Fifty a year are needed of the outer wall of a guide slot that steers one end of a solar panel's wiper. The inner side of the slot exists. Heights count from the ground, lengths from the panel's middle.

- The wall stands along a panel edge 430 long, on three spacers 12 across and 5 thick, at height 10 and lengths -160, 0 and 160. An M4 thread lies behind each.
- A disc 22 across and 3 thick runs in the 5 mm slot with its axis at height 30, from -181 to 39. It pushes outward with up to 16 N.
- At each end a closing piece fills the wall's top corner: the last 5 mm of length, from height 36 to 42.
- Ground at 0; up to 50 is free above.
- Full sun, with 30 degrees of warming, dust and splashes.

A flat wall with a few holes suits laser cutting. Black 5 mm acrylic stands the sun, and the closing pieces can be cemented to it.

The disc's top is at height 41, so the wall ends at 42 and backs the whole disc. Its upper part runs the full 430 mm. The lower part, which holds the screws, is 380 mm long at the top, tapers to 357 mm and stops 2 mm above the ground. The top corners are notched 5 x 6 mm for the closing pieces.

Sixteen newtons act 20 mm above the screws, or 320 N mm. If only the 12 mm under one washer carried it, less the hole, the stress would be about 12 MPa, well below acrylic's strength.

Between the middle and an outer screw the wall grows 160 x 0.00007 x 30 = 0.3 mm. The 5.5 mm holes leave 0.75 mm round an M4 screw, so the wall can slide under its washers.

The model, in CadQuery:

```python
"""Guide wall."""

import math

import cadquery as cq

PANEL_W = 430
PANEL_H = 22
FIXING_Z = 10
GUIDE_HOLE = 5.5
GUIDE_T, GUIDE_TOP = 5, 42
SKIRT_L, SKIRT_FOOT, SKIRT_ANGLE, SKIRT_R, GUIDE_FIXINGS = 380, 2, 60, 4, (-160, 0, 160)  # the wall's part beside the frame
GUIDE_END_LAP = 6

foot_x = SKIRT_L / 2 - (PANEL_H - SKIRT_FOOT) / math.tan(math.radians(SKIRT_ANGLE))
right = [
    (foot_x, SKIRT_FOOT),
    (SKIRT_L / 2, PANEL_H),
    (PANEL_W / 2, PANEL_H),
    (PANEL_W / 2, GUIDE_TOP - GUIDE_END_LAP),
    (PANEL_W / 2 - GUIDE_T, GUIDE_TOP - GUIDE_END_LAP),
    (PANEL_W / 2 - GUIDE_T, GUIDE_TOP),
]
outline = right + [(-x, y) for x, y in reversed(right)]

wall = (
    cq.Workplane("XY")
    .polyline(outline)
    .close()
    .extrude(GUIDE_T)
    .edges("|Z")
    .edges(cq.selectors.BoxSelector((-SKIRT_L / 2 - 1, 0, -1), (SKIRT_L / 2 + 1, PANEL_H + 1, GUIDE_T + 1)))
    .fillet(SKIRT_R)
    .faces(">Z")
    .workplane(origin=(0, 0, 0))
    .pushPoints([(y, FIXING_Z) for y in GUIDE_FIXINGS])
    .hole(GUIDE_HOLE)
)

result = wall
```
